Two of a mini quadcopter's four rotors turn clockwise, seen from above, and need this propeller. Heights are from the top face of the motor can.

- The motor's plain shaft is 1 mm thick and stands out 5 mm.
- The motor's housing ends 1.2 mm above the can and must never be touched.
- Lift: about 20 g at 23,000 rpm, for no more than 1 mN m of torque.
- The next rotor's axis is 68 mm away and carries a propeller of the same size. The body comes within 31 mm of this axis at blade height.
- It will hit furniture and fingers, so no thin, sharp edges.
- Owners replace it at home, and it must not work loose in flight.
- Yearly need: 200,000.

With 68 mm between axes, a 50 mm propeller leaves 18 mm between the discs and 6 mm to the body. Two blades are enough. They are 8.8 mm wide in plan at their widest, and their pitch falls from 33° at the hub to 12° at the tip, because the tip moves fastest. The section is cambered and thickest in its front half. I expect the 20 g from it, but a thrust stand must show it.

PA6, injection moulded, bends in a crash where a brittle plastic would snap. The blade stays about 0.65 mm thick out to the tip so that the mould fills, and its 0.55 mm leading and trailing edges are rounded. That costs some drag. The tip strikes a finger first, and cut off straight it would end in a flat face, 2.6 mm long, with square edges. So it is rounded across its whole thickness, to a radius of 0.4 mm, and meets the blade's faces at blunt angles of about 130° or more.

The hub starts 1.7 mm above the can, 0.5 mm clear of the housing. Its bore grips the shaft on three flats, 0.05 mm tight over 2.8 mm. Narrow flats need less force than a full round bore, so the propeller can be pulled off and replaced.

The other two rotors take its mirror image, and without a mark an owner could hardly tell the two apart. On the wrong motor a propeller pushes down, and the craft flips over at take-off. So both blades carry a raised C, for clockwise, on top, 2 mm high and 0.1 mm proud. I ask the designer of the mirror image for an A of the same size in the same place. The two front arms share one moulded top, which can't carry both letters, so a plan of the craft in the owner's leaflet must show the letter for each motor.

The model, in FreeCAD:

```python
"""Clockwise propeller. Here z is measured from the floor under the craft; the top face of the motor can lies at z = 23.1 (MOTOR_TOP)."""

from math import cos, pi, radians, sin, tan

import FreeCAD as App
import Part
from FreeCAD import Vector

SIDES = (1, -1)
DRAFT = 0.6  # default angle of lean(); every call here gives its own
POD_TOP = 24.3
CAP_T = 1.2
HUB_D, HUB_Z, HUB_TOP, HUB_ROUND = 4.8, 24.8, 30.5, 1.8
HUB_BORE, HUB_GRIP = 1.3, 0.95  # the shaft is pressed 0.05 tight between three narrow flats, with about 35 N
BLADE = [(1.5, 1.6, 1.7, 33, 26.9, 1.1), (4, 1.9, 2.7, 31, 27.2, 0.9), (7, 2.6, 3.8, 26, 27.4, 0.75), (10, 3.2, 4.6, 22, 27.6, 0.7),
         (13, 3.6, 5, 19, 27.7, 0.7), (16, 3.7, 5.1, 16, 27.8, 0.65), (19, 3.5, 4.8, 14, 27.9, 0.65), (21.5, 3, 4.2, 13, 28, 0.65),
         (23.3, 2.3, 3.4, 12, 28, 0.65), (24.4, 1.6, 2.6, 12, 28, 0.65), (25, 0.8, 1.8, 12, 28, 0.65)]
BLADE_EDGE, EDGE_ROUND = 0.55, 0.2  # the blade keeps nylon's least wall out to its tip, and its edges are rounded instead of thinned
CAMBER_R, AEROFOIL = 30, (0, 0.6, 1.9, 0)  # the section swells from the trailing edge, and is thickest in its front half
TIP_R, TIP_TRIM = 0.4, 0.05  # the tip is rounded across its thickness, and trimmed so that nothing of its flat end remains
LETTER_X, LETTER_H, LETTER_STROKE, LETTER_PROUD = 10, 2, 0.4, 0.1  # a C for clockwise on each blade; the mirror image has an A
CLOCKWISE = -1
SHAFT_OUT = 5
MOTOR_TOP = POD_TOP - CAP_T
UP = Vector(0, 0, 1)


def lean(height, angle=DRAFT):
    return height * tan(radians(angle))


def camber(hand, radius, lead, trail, pitch, z, lift=0, swell=0):
    """Control points of a blade section's mean line, or of a face that lies lift above it at the edges and swell more where it is thickest."""
    chord = lead + trail
    sags = [trail**2, trail * (trail - 2 * lead) / 3, lead * (lead - 2 * trail) / 3, lead**2]
    places = [k * chord / 3 - trail for k in range(4)]
    return [Vector(radius, hand * y, z + lift + swell * share + lean(y, pitch) - sag / (2 * CAMBER_R))
            for y, sag, share in zip(places, sags, AEROFOIL)]


def bezier(points):
    curve = Part.BezierCurve()
    curve.setPoles(points)
    return curve.toShape()


def both_blades(shape):
    return [shape, shape.rotated(Vector(0, 0, 0), UP, 180)]


hand = CLOCKWISE

sections = []
for radius, lead, trail, pitch, z, thick in BLADE:
    tail, *_, nose = camber(hand, radius, lead, trail, pitch, z)
    back, face = (camber(hand, radius, lead - EDGE_ROUND, trail - EDGE_ROUND, pitch, z, up * BLADE_EDGE / 2, up * (thick - BLADE_EDGE) / 2)
                  for up in SIDES)
    sections.append(Part.Wire([
        bezier(back),
        Part.Arc(back[-1], nose, face[-1]).toShape(),
        bezier(face[::-1]),
        Part.Arc(face[0], tail, back[0]).toShape(),
    ]))
blade = Part.makeLoft(sections, True, False, False, 8)

hub = Part.makeCylinder(HUB_D / 2, HUB_TOP - HUB_Z, Vector(0, 0, HUB_Z)).rotated(Vector(0, 0, 0), UP, 90)
hub = hub.makeFillet(HUB_ROUND, [e for e in hub.Edges if e.CenterOfMass.z > HUB_TOP - 0.01])

# the letter, whose top follows the blade's
letter_base = Vector(LETTER_X, 0, HUB_Z)
letter = Part.makeCylinder(LETTER_H / 2, HUB_TOP - HUB_Z, letter_base)
letter = letter.cut(Part.makeCylinder(LETTER_H / 2 - LETTER_STROKE, HUB_TOP - HUB_Z, letter_base))
letter = letter.cut(Part.makeBox(LETTER_H, LETTER_H / 2, HUB_TOP - HUB_Z, letter_base - Vector(0, LETTER_H / 4, 0)))
letter = letter.common(blade.translated(Vector(0, 0, LETTER_PROUD)))

# what is cut off round the tip, along the chord of the last section
outline = Part.makePolygon([Vector(0, -TIP_R, -2), Vector(0, -1, -2), Vector(1, -1, -2), Vector(1, 1, -2), Vector(0, 1, -2), Vector(0, TIP_R, -2)])
rounding = Part.Arc(Vector(0, TIP_R, -2), Vector(TIP_R, 0, -2), Vector(0, -TIP_R, -2)).toShape()
tip = Part.Face(Part.Wire(outline.Edges + [rounding])).extrude(Vector(0, 0, 7))
chord = App.Placement(Vector(BLADE[-1][0] - TIP_TRIM - TIP_R, tail.y, tail.z), App.Rotation(UP, nose - tail))
tip = tip.transformed(chord.toMatrix())

rotor = hub.multiFuse(both_blades(blade))
rotor = rotor.multiFuse(both_blades(letter))
for end in both_blades(tip):
    rotor = rotor.cut(end)

# pressed on until the shaft's end meets the floor of the bore
depth = MOTOR_TOP + SHAFT_OUT - HUB_Z
corner_r = HUB_GRIP / 2 / cos(pi / 3)
corners = [Vector(corner_r * cos(k * 2 * pi / 3), corner_r * sin(k * 2 * pi / 3), HUB_Z) for k in range(3)]
flats = Part.Face(Part.makePolygon(corners + corners[:1])).extrude(Vector(0, 0, depth))
bore = Part.makeCylinder(HUB_BORE / 2, depth, Vector(0, 0, HUB_Z)).rotated(Vector(0, 0, 0), UP, 180)
rotor = rotor.cut(bore.common(flats))
rotor = rotor.cut(Part.makeCone(HUB_BORE / 2 + 0.15, HUB_GRIP / 2 - 0.05, 0.45, Vector(0, 0, HUB_Z)))

result = rotor.removeSplitter()
Part.show(result)
```
